This part holds at least 50 ml of visible dry spice, carries a mill's grinding spindle and hangs from the motor head; 100,000 a year. Heights count from where a burr ring (29.5 mm across, 26.6 mouth) presses up. The head needs a 60 mm shoulder at 40, then a neck 52.5 across and 6 high with three notched lugs, 3 high and 55.5 across. Two shaft bushes (body 8.57 × 3, flange 10.3 × 1.5 with a flat 4.4 from the axis) seat at 11 and 26.5, bodies inward; a 10.3 washer turns against each flange. Below, a ring holder enters a 33.4 bore; its two 5.6 wide notches at radius 20 pass on 1.5 N m. A liner is screwed up there at -5.5 (2.2 mm screws, 8 deep). A sleeve, 57 inside, tapering 3.5° a side, ends at 6.5. The spindle pulls down with 330 N; a jam pushes it sideways with 190 N at its burr cone, between -13 and -2.

The level must show and the part must carry load, so it is one clear acrylic moulding. The room widens from 48 to 48.8 mm toward the mouth, which lets a straight core out; with the 60 mm outside this leaves a wall of about 5.5 mm.

The hub stands on a bridge over the burr opening, so spice passes on both sides. The bridge is 4.5 mm deep and at least 9.5 wide, with R4 blends at the hub and R0.6 at the floor, because the 190 N side force bends it there. One 8.6 mm bore, reamed through, lines up both bushes, and a raised flat in each recess stops them turning.

Two bosses, 5.4 mm across at the end, pass through the holder's notches and take its torque. Their 1.9 mm pilots are 8.8 deep for the screws. The lugs are undercut from below, so three slides form that space.

The model, in FreeCAD:

```python
"""Hopper. The index triangle and the lock symbols are pad-printed on the smooth wall, and are left off."""

from math import cos, radians, sin, tan

import FreeCAD as App
import Part
from FreeCAD import Vector

DRAFT, PLAY = 1, 0.15  # degrees; room a side where pieces only slip together
SEAT_Z = 29
BODY_R, BODY_FOOT_R, STEP_H, SHOULDER_H, SHOULDER_FILLET = 30, 29.5, 7, 40, 0.5
NECK_R, NECK_H, MOUTH_R, RIM_FILLET = 26.25, 46, 24.4, 0.3
ROOM_R, FUNNEL_H, FEED_R, LIP_H, FLOOR_T = 24, 8, 13.3, 2, 3.4  # FLOOR_T is the thickness of the floor, measured upright
SKIRT_H, SKIRT_T, COLLAR_H, COLLAR_T = 6, 2.2, 3.5, 3
LUG_R, LUG_H, LUG_ANGLE = 27.75, 3, 22.5
LUG_RAMP, LUG_NOTCH = 9, 1.5  # degrees from the middle of the click notch
LUG_TAILS = (6, 11, 6)  # degrees
LUG_ANGLES = [LUG_ANGLE + k * 360 / len(LUG_TAILS) for k in range(len(LUG_TAILS))]
BRIDGE_ANGLE, BRIDGE_W, BRIDGE_H, BRIDGE_T, BRIDGE_DRAFT = 60, 9.5, 14, 4.5, 3  # deep enough for the spindle's pull of 330 N
LEG_R, LEG_T, LEG_FILLET = 15.6, 3.2, 1.5
HUB_R, HUB_FOOT_R, HUB_H = 6.5, 7, 28
HUB_BLEND, LEG_BLEND = 4, 0.6  # where the bridge meets hub and floor, as a lump on one side of the cone bends it
HUB_SEATS = (11, 26.5)  # the faces on which the flanges of the two bushes lie
SCREWS, SCREW_R, BOSS_D, SCREW_HOLE = 2, 20, 5.4, 2.6
PILOT_D, PILOT_DEPTH = 1.9, 8.8  # wide, for thread-cutting screws in acrylic
BUSH_FLAT, FLAT_H, GATE_ROOM = 4.4, 1.1, 2.2  # a flat in the hub keys each flange; it ends short of the washer and is open at the gate's scar
BUSH_D = 8.6
BUSH_FILLET = 0.2
WASHER_D = 10.3
WALL = 1.8
SOCKET_R = 16.7
CLAMP_GAP = 0.2
SLEEVE_R, SLEEVE_T, SLEEVE_TAPER = 29, 0.5, 3.5
GLUE_GAP = 0.15
DECK_Z = SEAT_Z - COLLAR_H - CLAMP_GAP - WALL


def lean(height, angle=DRAFT):
    """How far a drafted wall moves aside over its height."""
    return height * tan(radians(angle))


def polar(radius, angle):
    return radius * cos(radians(angle)), radius * sin(radians(angle))


def turned(points, *fillets):
    """A profile turned about Z. Each fillet is a radius and the points to which its corners lie nearest."""
    corners = [Vector(x, 0, z) for x, z in points]
    count = len(corners)
    radii = {}
    for radius, *spots in fillets:
        for x, z in spots:
            spot = Vector(x, 0, z)
            nearest = min(range(count), key=lambda i: (corners[i] - spot).Length)
            radii[nearest] = radius

    # The first corner stays sharp
    edges, last = [], corners[0]
    for i in [*range(1, count), 0]:
        corner = corners[i]
        if i in radii:
            radius = radii[i]
            before = (corners[i - 1] - corner).normalize()
            after = (corners[(i + 1) % count] - corner).normalize()
            half = before.getAngle(after) / 2
            start = corner + before * (radius / tan(half))
            middle = corner + (before + after).normalize() * (radius / sin(half) - radius)
            end = corner + after * (radius / tan(half))
            edges.append(Part.LineSegment(last, start).toShape())
            edges.append(Part.Arc(start, middle, end).toShape())
            last = end
        else:
            edges.append(Part.LineSegment(last, corner).toShape())
            last = corner
    return Part.Face(Part.Wire(edges)).revolve(Vector(0, 0, 0), Vector(0, 0, 1), 360)


def joint_edges(joined, *parts):
    """The edges along which the parts meet, which none of them had before."""
    old = Part.Compound([edge for part in parts for edge in part.Edges])
    return [edge for edge in joined.Edges
            if Part.Vertex(edge.valueAt((edge.FirstParameter + edge.LastParameter) / 2)).distToShape(old)[0] > 0.01]


skirt_r = SLEEVE_R - SLEEVE_T - GLUE_GAP
skirt_foot_r, skirt_z = skirt_r - lean(SKIRT_H, SLEEVE_TAPER), STEP_H - SKIRT_H
collar_r, under, boss_z = SOCKET_R + COLLAR_T, BRIDGE_H - BRIDGE_T, DECK_Z - SEAT_Z
floor_under = lambda r: (r, LIP_H - FLOOR_T + (r - FEED_R) * (FUNNEL_H - LIP_H) / (ROOM_R - FEED_R))

# Body, neck, skirt for the sleeve and collar for the burr holder
hopper = turned(
    [(0, 0), (SOCKET_R, 0), (SOCKET_R, 1 - COLLAR_H), (SOCKET_R + 0.3, -COLLAR_H), (collar_r, -COLLAR_H), floor_under(collar_r + 0.1),
     floor_under(skirt_foot_r - SKIRT_T - 0.1), (skirt_foot_r - SKIRT_T, skirt_z), (skirt_foot_r, skirt_z), (skirt_r, STEP_H),
     (BODY_FOOT_R, STEP_H), (BODY_R, SHOULDER_H - 0.1), (NECK_R + 0.1, SHOULDER_H), (NECK_R, NECK_H), (0, NECK_H)],
    (SHOULDER_FILLET, (BODY_R, SHOULDER_H), floor_under(collar_r), floor_under(skirt_foot_r - SKIRT_T)),
    (RIM_FILLET, (NECK_R, SHOULDER_H)),
)

# Screw bosses, which pass through the notches of the holder, take its torque and seat the liner
height = FUNNEL_H - FLOOR_T - boss_z
boss = Part.makeCone(BOSS_D / 2, BOSS_D / 2 + lean(height), height)
pilot = Part.makeCylinder(PILOT_D / 2, PILOT_DEPTH)
lead_in = Part.makeCone(SCREW_HOLE / 2, PILOT_D / 2, 0.8)
for k in range(SCREWS):
    x, y = polar(SCREW_R, k * 360 / SCREWS)
    spot = Vector(x, y, boss_z)
    hopper = hopper.fuse(boss.translated(spot)).removeSplitter()
    hopper = hopper.cut(pilot.translated(spot)).cut(lead_in.translated(spot))

# Room for the spice, with its funnel floor
room = turned(
    [(0, 0), (FEED_R, 0), (FEED_R + 0.1, LIP_H), (ROOM_R, FUNNEL_H), (MOUTH_R, NECK_H), (0, NECK_H)],
    (1, (ROOM_R, FUNNEL_H)),
)
hopper = hopper.cut(room).removeSplitter()
rim = max(hopper.Faces, key=lambda face: face.CenterOfMass.z)
hopper = hopper.makeFillet(RIM_FILLET, [min(rim.Edges, key=lambda edge: edge.Length)])

# Bridge: a strip out of an upturned cup
cup = turned(
    [(LEG_R - LEG_T, 0), (LEG_R - 0.8, 0), (LEG_R, LIP_H), (LEG_R - lean(BRIDGE_H), BRIDGE_H), (0, BRIDGE_H), (0, under),
     (LEG_R - LEG_T - lean(under), under)],
    (LEG_FILLET, (LEG_R, BRIDGE_H), (LEG_R - LEG_T, under)),
)
foot_w = BRIDGE_W / 2 + lean(BRIDGE_H, BRIDGE_DRAFT)
outline = [(-foot_w, 0), (foot_w, 0), (BRIDGE_W / 2, BRIDGE_H), (-BRIDGE_W / 2, BRIDGE_H), (-foot_w, 0)]
strip = Part.Face(Part.makePolygon([Vector(-ROOM_R, y, z) for y, z in outline])).extrude(Vector(2 * ROOM_R, 0, 0))
strip.rotate(Vector(0, 0, 0), Vector(0, 0, 1), BRIDGE_ANGLE)
bridge = cup.common(strip).removeSplitter()
joined = hopper.fuse(bridge).removeSplitter()
hopper = joined.makeFillet(LEG_BLEND, joint_edges(joined, hopper, bridge))

# Hub, with one bore for both bushes and a recess for each flange
hub = turned([(0, under), (HUB_FOOT_R, under), (HUB_R, HUB_H), (0, HUB_H)], (0.5, (HUB_R, HUB_H)))
joined = hopper.fuse(hub).removeSplitter()
hopper = joined.makeFillet(HUB_BLEND, joint_edges(joined, hopper, hub))
low, high = HUB_SEATS
recess_r, seat_r = WASHER_D / 2 + 2 * PLAY, BUSH_D / 2
bore = turned(
    [(0, under), (recess_r + lean(low - under), under), (recess_r, low), (seat_r + BUSH_FILLET, low), (seat_r, low + BUSH_FILLET),
     (seat_r, high - BUSH_FILLET), (seat_r + BUSH_FILLET, high), (recess_r, high), (recess_r + lean(HUB_H - high), HUB_H), (0, HUB_H)]
)
hopper = hopper.cut(bore).removeSplitter()

# Flats that keep the bushes from turning
flat = (
    Part.makeCylinder(recess_r + PLAY, FLAT_H)
    .common(Part.makeBox(HUB_R, 2 * HUB_R, FLAT_H, Vector(BUSH_FLAT + PLAY, -HUB_R, 0)))
    .cut(Part.makeBox(2 * HUB_R, GATE_ROOM, FLAT_H, Vector(-HUB_R, -GATE_ROOM / 2, 0)))
)
for z in (low - FLAT_H, high):
    hopper = hopper.fuse(flat.translated(Vector(0, 0, z))).removeSplitter()

# Bayonet lugs: ramp, click notch, tail
lugs = []
lug_z = NECK_H - LUG_H
inner, outer = NECK_R - 0.3, LUG_R + 0.2
for angle, tail in zip(LUG_ANGLES, LUG_TAILS):
    ramp = [(inner, -LUG_RAMP), (outer, 3 - LUG_RAMP), (outer, -LUG_NOTCH), (inner, -LUG_NOTCH / 2)]
    block = [(inner, LUG_NOTCH / 2), (outer, LUG_NOTCH), (outer, tail - 0.3), (inner, tail + 0.3)]
    for outline in (ramp, block):
        points = [Vector(*polar(r, angle + a), lug_z) for r, a in outline]
        lugs.append(Part.Face(Part.makePolygon([*points, points[0]])).extrude(Vector(0, 0, LUG_H)))
lug_round = Part.makeCylinder(LUG_R, LUG_H, Vector(0, 0, lug_z))
hopper = hopper.fuse([lug.common(lug_round) for lug in lugs]).removeSplitter()

result = hopper
Part.show(result)
```
